- Drives the spinning lidar of a robot vacuum cleaner from a small motor beside it, through a round rubber belt 2 mm thick.
- Heights are measured from the motor's mounting face.
- Motor: 1500 rpm; knurled shaft, 2 mm in diameter, ending at 9.5 mm.
- Belt: its centre runs at 7.5 mm.
- Driven disc: belt pitch radius 27.5 mm, 48 mm from the motor's axis; it must turn at 300 rpm and needs up to 10 mNm.
- Two screw heads, 4 mm in diameter, stand 8 mm from the shaft's axis and reach up to 3.4 mm. The room ends at 13 mm.
- Indoors, in some dust. 100,000 a year.

From 1500 to 300 rpm is 5:1, so the pitch radius is 27.5 / 5 = 5.5 mm. The groove is a half circle of 1 mm radius centred on the 11 mm rim, which puts the belt's centre exactly on that pitch. A 1 mm land on each side keeps the belt in.

At 10 mNm on the disc, the belt pulls with 10 / 27.5 = 0.36 N and the shaft passes on 2 mNm. A 1.95 mm bore pressed on the 2 mm knurl carries that without a screw. A 5 mm hub extends the bore downwards by 1 mm, for 4.8 mm of grip above a 0.2 mm lead-in. The wide rim starts at 5.5 mm, 2.1 mm above the screw heads.

Acetal is smooth against the belt and moulds accurately at this size. Two slides form the groove, and a pin gate feeds the top face.

CAD program (CadQuery, mm):

```python
"""Lidar pulley, drawn about the shaft's axis. The motor's mounting face lies at z = 54."""

import cadquery as cq

LIDAR_MOTOR = (24.4, 12.5, 6.4, 2, 2, 16)  # frame size 300
BELT_Z = 61.5
BELT_D = 2
PULLEY_PITCH_RADIUS = 5.5


def belt_groove(pitch):
    """A round-bottomed groove for the belt, as a ring to cut away."""
    return (
        cq.Workplane("XZ")
        .moveTo(pitch, BELT_Z)
        .circle(BELT_D / 2)
        .revolve(360, (0, 0), (0, 1))
    )


PULLEY_SPAN = (BELT_Z - 3, BELT_Z + 2)

pulley = (
    cq.Workplane("XY", origin=(0, 0, PULLEY_SPAN[0]))
    .circle(5 / 2)
    .extrude(BELT_Z - 2 - PULLEY_SPAN[0])
    .faces(">Z")
    .workplane()
    .circle(PULLEY_PITCH_RADIUS)
    .extrude(PULLEY_SPAN[1] - (BELT_Z - 2))
    .cut(belt_groove(PULLEY_PITCH_RADIUS))
    .faces("<Z")
    .workplane(origin=(0, 0, PULLEY_SPAN[0]))
    .hole(LIDAR_MOTOR[3] - 0.05)
    .faces("<Z")
    .edges(cq.selectors.RadiusNthSelector(0))
    .chamfer(0.2)
)

result = pulley
```
